Where two links of a robot arm turn against each other there is an open gap, 1 mm wide along the axis. Please design what fills it, so that chips and threads stay out. The real seal lies further in.

Through the gap runs a steel spigot of 129.9 mm diameter, fixed to one link. The fixed side's end face covers 131 to 149.6 mm diameter and the turning side's 138 to 151 mm. The skin outside is 151 mm across. The links turn at up to 150 °/s, in air between 0 and 40 °C, with no grease. The filler carries no load and must not brake the joint. It goes on before the links are joined. Yearly need: 2,000.

A loose flat ring is enough, because the spigot and the two end faces already hold it captive. It needs no fixing of its own.

I choose acetal, which slides dry on metal and paint, and laser cut it from 0.8 mm sheet. That leaves 0.2 mm of play in the 1 mm gap, so the ring is never clamped between the links.

The bore is 130.6 mm, 0.35 mm clear of the spigot all round. The outside is 150.6 mm, 0.2 mm inside the skin. If the ring shifts by its full play, its edge comes 0.15 mm past the skin at 20 °C, and about 0.4 mm at 40 °C, because acetal grows more than the metal. Its 10 mm width overlaps both end faces, so chips and threads thicker than 0.2 mm stay out. The axial play leaves a straight slit of up to 0.2 mm along the ring's face: finer ones can pass it, and only the seal further in stops them.

The part in FreeCAD (millimetres):

```python
"""Large seam ring."""

import FreeCAD as App
import Part
from FreeCAD import Vector

SEAM_RING = 0.8  # the dark ring in that gap

# A collar with a socket, the spigot that goes into it, and the band over their countersunk radial screws.
r = 75.5
bore = 65  # socket radius

ring = Part.makeCylinder(r - 0.2, SEAM_RING).cut(Part.makeCylinder(bore + 0.3, SEAM_RING))

result = ring
Part.show(result)
```
